This member crosses the end of a cargo multicopter's frame and carries a pair of rotors at each end. Measure everything from its middle. Two lengthwise rails, 40 mm square, butt against its side at ±230 mm. Flat plates above and below tie them to it, with vertical M6 bolts on its centre line at ±200 and ±260. At ±413 a clamp 62 mm long holds it; the clamp's seat suits a 40 mm square section, and one horizontal M8 bolt passes through the middle. M6 bolts run in 10 mm crush sleeves, M8 bolts in 12 mm ones. Each rotor pair stands at ±700 and lifts up to 590 N. It works outdoors, in rain. Nothing may project beyond the clamps. We need 40 a year.

With both ends lifting, the moment between the rails is 590 N x 470 mm, or 277 N m, and the worst place is the inner M6 hole at 200 mm. A 40 x 40 x 2 tube in 6061-T6 keeps about 2,980 mm³ of section modulus there, so it sees 93 MPa, roughly a third of its yield, without counting the plates.

Stock tube needs only sawing and a drill jig. I cut it to 888 mm, flush with the outer ends of the clamps at 444 mm.

Each bolt gets two different holes. The near wall is opened to 10.2 or 12.2 mm so that the sleeve can enter; the far wall has only the bolt's 6.6 or 9 mm, so the sleeve stands on it and can't fall through. The M8 holes lie in the side walls at mid-height, where lift hardly stresses them. Clear anodising protects the tube from weather.

CAD program (CadQuery, mm):

```python
"""Beam."""

import cadquery as cq

TUBE, TUBE_WALL = 40, 2
HALF = TUBE / 2
RAIL_X = 230
BEAM_L = 888
GUSSET_BAR = (-30, 30)
SLEEVE_D = {6: 10, 8: 12}
SLEEVE_PLAY = 0.2
JAW_X = 413
CLEAR = {3: 3.4, 4: 4.5, 5: 5.5, 6: 6.6, 8: 9}  # ISO 273 medium


def side_holes(tube, face, places, bolt, depth):
    """The near wall passes each sleeve, the far wall only its bolt."""
    return (
        tube.copyWorkplane(face)
        .pushPoints(places)
        .circle(CLEAR[bolt] / 2)
        .cutThruAll()
        .pushPoints(places)
        .circle((SLEEVE_D[bolt] + SLEEVE_PLAY) / 2)
        .cutBlind(depth)
    )


def make_beam():
    """40 x 40 x 2 tube along x, with crush sleeves entering from +z and +y."""
    tube = (
        cq.Workplane("YZ")
        .rect(TUBE, TUBE)
        .rect(TUBE - 2 * TUBE_WALL, TUBE - 2 * TUBE_WALL)
        .extrude(BEAM_L / 2, both=True)
    )
    top = cq.Workplane("XY", origin=(0, 0, HALF))
    side = cq.Workplane("XZ", origin=(0, HALF, 0))
    upright = [(s * RAIL_X + x, 0) for s in (-1, 1) for x in GUSSET_BAR]
    across = [(s * JAW_X, 0) for s in (-1, 1)]
    tube = side_holes(tube, top, upright, 6, -HALF)
    return side_holes(tube, side, across, 8, HALF)  # the XZ normal points to -y


result = make_beam()
```
